- Each lift ram of a forklift stands in two collars on the mast. Each collar lies only behind its ram, with its edge 45 mm behind the ram's axis. It is open outward and to the front, so that a ram can be taken out sideways. This piece closes one collar.
- Datum: the ram's axis.
- Barrel: 80 mm. It leans up to 5 mm as the mast bends, and must not be gripped.
- The collar's flat top has two M10 threads, 85 mm behind the axis, 20 mm inward and 20 mm outward.
- Room: the mast's side is 50 mm inward of the axis.
- Load: a ram thrusting 42 kN and leaning 5 mm over 1 m pushes sideways with about 0.2 kN.
- It serves the left and right rams alike; 400 a year.

The piece is a gate, not a clamp in the strict sense: it keeps a leaning ram in its collar without holding it tight. So it is a flat hook round the barrel, with a 90 mm inside diameter that leaves 5 mm all round.

Both screws sit behind the ram. The hook reaches round the outside, and its tip comes back in front of the barrel to 40 mm inward of the axis, 10 mm short of the mast's side. The open side faces the mast, so with two screws out the piece pulls straight off outward, and the ram can follow.

It is laser cut from 12 mm S355 and painted. The arm is 18 mm wide at its narrowest. Only the hook holds the ram to the front: a push of 0.2 kN that way, 54 mm from the middle of the arm, bends it to about 17 MPa, so it has plenty left for knocks.

A flat plate with plain 11 mm holes has no hand. Turned over, it fits the other ram.

CAD program (CadQuery, mm):

```python
"""Ram clamp. Drawn about the ram, with y outward. It hooks round the barrel, and its tip ends beside the channel."""

import cadquery as cq

SIDES = (-1, 1)
CLEAR = {3: 3.4, 4: 4.5, 5: 5.5, 6: 6.6, 8: 9, 10: 11, 12: 13.5, 16: 17.5, 20: 22}  # ISO 273 medium
OUTER_Y = 360
RAM_AT = (2130, 410)
RAM_D = 80
RAM_PLAY = 5
RAM_CLAMP_T, RAM_CLAMP_SCREWS = 12, [(-85, s * 20) for s in SIDES]  # the collars are open outward, and a clamp closes each

seat, inward = RAM_D / 2 + RAM_PLAY, OUTER_Y + 10 - RAM_AT[1]
rear, rim = RAM_CLAMP_SCREWS[0][0] - 20, seat + 18

body = (
    cq.Workplane("XY")
    .box(rim - rear, rim - inward, RAM_CLAMP_T, centered=(False, False, True))
    .translate((rear, inward, 0))
    .edges("|Z and <X and <Y").fillet(10)
    .edges("|Z and >X and <Y").fillet(8)
    .edges("|Z and >X and >Y").fillet(rim - 2)
    .edges("|Z and <X and >Y").fillet(40)
)

mouth = (
    cq.Workplane("XY")
    .moveTo(-seat, inward)
    .lineTo(-seat, 0)
    .threePointArc((0, seat), (seat, 0))
    .lineTo(seat, inward)
    .close()
    .extrude(RAM_CLAMP_T, both=True)
)

screws = (
    cq.Workplane("XY")
    .pushPoints(RAM_CLAMP_SCREWS)
    .circle(CLEAR[10] / 2)
    .extrude(RAM_CLAMP_T, both=True)
)

result = body.cut(mouth).cut(screws)
```
